Design the outer sleeve of a small voice coil actuator. It holds the coils and leads the magnet's flux back outside them.

Datum: the sleeve's lower face, on the axis. A bobbin, 50.9 mm across and 47.1 mm high, is glued inside. In it a ring magnet, 36 x 5.2 x 18 mm with 1.3 T remanence, moves 5 mm up and down between two pole discs. A 1.9 mm steel ring covers each end, and the upper one must lie 47.2 mm above the datum. Three M3 screws come through each ring, on a 57 mm circle at 90°, 210° and 330°, and reach 6.1 mm in from below and 5.1 mm from above. The leads leave at 0°, at half height, through an 8 mm grommet hole. Other parts begin 39 mm from the axis.

The coils push with 13 N and give off about 4 W. The room is clean and dry. One per stage, 150 a year.

The sleeve is a flux path first, so it is mild steel and its wall follows from the magnet. The magnet's face is 997 mm². A tube 63 mm outside and 51 mm inside has a section of 1,074 mm², so even the full 1.3 T would put only 1.2 T in the wall. At the shallow outside groove the section is 996 mm², which gives 1.3 T. Mild steel carries both without saturating.

The 6 mm wall also takes M3 threads on the 57 mm circle, with 1.5 mm of steel either side. They are 8 mm deep at both ends, more than the screws reach. The length is 47.2 mm, just over the bobbin's, so the end rings close on steel and not on the bobbin.

It is turned from steel tube, which saves boring out a solid bar. The threads and the 8 mm lead hole are drilled in a jig, and nickel plating keeps rust out of the clean room.

CAD program (FreeCAD, mm):

```python
"""Coil can."""

from math import cos, radians, sin

import FreeCAD as App
import Part
from FreeCAD import Vector


def polar(r, angle):
    return r * cos(radians(angle)), r * sin(radians(angle))


def bolt_circle(d, n, start=0):
    return [polar(d / 2, start + 360 * i / n) for i in range(n)]


PITCH = {3: 0.5, 4: 0.7, 5: 0.8, 6: 1, 8: 1.25}
THREAD_DEPTH = {3: 8, 4: 10, 5: 12, 6: 14, 8: 14}
CABLE_HOLE = 8
LIFT = 5  # each way
POLE_T = 6.5
LIFT_MAGNET_H = 18
MOVER_H = 2 * POLE_T + LIFT_MAGNET_H
BUFFER_T = 5
CAP_Z = MOVER_H + 2 * (LIFT + BUFFER_T)
RING_T = 1.9
CAN_D, CAN_BORE, CAN_H = 63, 51, CAP_Z - 2 * RING_T
CAN_HOLES = bolt_circle((CAN_D + CAN_BORE) / 2, 3, 90)
SEAM_D, SEAM_Z, SEAM_W = CAN_D - 0.8, 16, 0.8
UP = Vector(0, 0, 1)
DOWN = Vector(0, 0, -1)
TO_RIGHT = Vector(1, 0, 0)


def disc(d, z0, z1):
    return Part.makeCylinder(d / 2, z1 - z0, Vector(0, 0, z0))


def drilled(shape, places, d, depth, direction):
    for place in places:
        shape = shape.cut(Part.makeCylinder(d / 2, depth, place, direction))
    return shape


def tapped(shape, places, m, direction):
    shape = drilled(shape, places, m, THREAD_DEPTH[m], direction)
    return drilled(shape, places, round(m - PITCH[m], 1), THREAD_DEPTH[m] + 3 * PITCH[m], direction)


can = disc(CAN_D, 0, SEAM_Z).multiFuse([
    disc(SEAM_D, SEAM_Z, SEAM_Z + SEAM_W),
    disc(CAN_D, SEAM_Z + SEAM_W, CAN_H),
]).removeSplitter()
can = can.cut(disc(CAN_BORE, 0, CAN_H))
can = tapped(can, [Vector(x, y, CAN_H) for x, y in CAN_HOLES], 3, DOWN)
can = tapped(can, [Vector(x, y, 0) for x, y in CAN_HOLES], 3, UP)
# from the axis out through one wall
can = drilled(can, [Vector(0, 0, CAN_H / 2)], CABLE_HOLE, CAN_D, TO_RIGHT)

result = can
Part.show(result)
```
